Two of these per cabinet, 4,000 a year, keep an 80 kg bench incubator off the laboratory wall, so that air reaches the slots in its flat rear cover and a plug standing 13 mm out of that cover is never touched. One sits in each upper rear corner, over two M4 threads that are 22 mm apart vertically and 14 mm in from the cabinet's side, and it may not project past that side. When someone shoves the cabinet home with 30 kg inside, friction of 0.4 at the feet allows 110 x 9.81 x 0.4 = 432 N, or 216 N on each spacer; the surroundings are room air and ethanol wipes.

A short channel does this with one blank and two bends. It is laser cut from 1.5 mm DC01, folded, and powder coated because plain steel would rust under wiping.

The legs are 15 mm deep, so the wall stays 2 mm clear of the 13 mm plug. Both legs run the full 42 mm height. Under 216 N they see 216 / (2 x 1.5 x 42) = 1.7 MPa, so stiffness is no concern.

The channel is 28 mm wide, twice the 14 mm from screw line to cabinet side. It therefore ends flush with the side and is symmetrical, and the same piece fits left and right. Between the legs 25 mm remain, enough for 8 mm screw heads and a driver from behind. The heads sit well below the legs' edges and cannot touch the wall.

The part in FreeCAD (millimetres):

```python
"""Wall spacer."""

import FreeCAD as App
import Part
from FreeCAD import Vector

PAIR = (-1, 1)
T_FRAME = 1.5
WIDTH = 620
SIDE = WIDTH / 2
SPACER_X = 296


def block(w, h, height, z, r):
    """A block of w x h standing on z, with its two long bottom edges rounded."""
    box = Part.makeBox(w, h, height, Vector(-w / 2, -h / 2, z))
    edges = [e for e in box.Edges
             if abs(e.CenterOfMass.y) < 0.01 and abs(e.CenterOfMass.z - z) < 0.01]
    return box.makeFillet(r, edges)


def tray(w, h, t, flange):
    """A sheet of w x h outside, with left and right flanges of this height."""
    outside = block(w, h, flange, 0, 2 * t)
    inside = block(w - 2 * t, h, flange, t, t)
    return outside.cut(inside)


def holes(places, d, reach=6):
    return [Part.makeCylinder(d / 2, 2 * reach, p - Vector(0, 0, reach)) for p in places]


spacer = tray(2 * (SIDE - SPACER_X), 42, T_FRAME, 15)
spacer = spacer.cut(holes([Vector(0, k * 11, T_FRAME) for k in PAIR], 4.5))

result = spacer.removeSplitter()
Part.show(result)
```
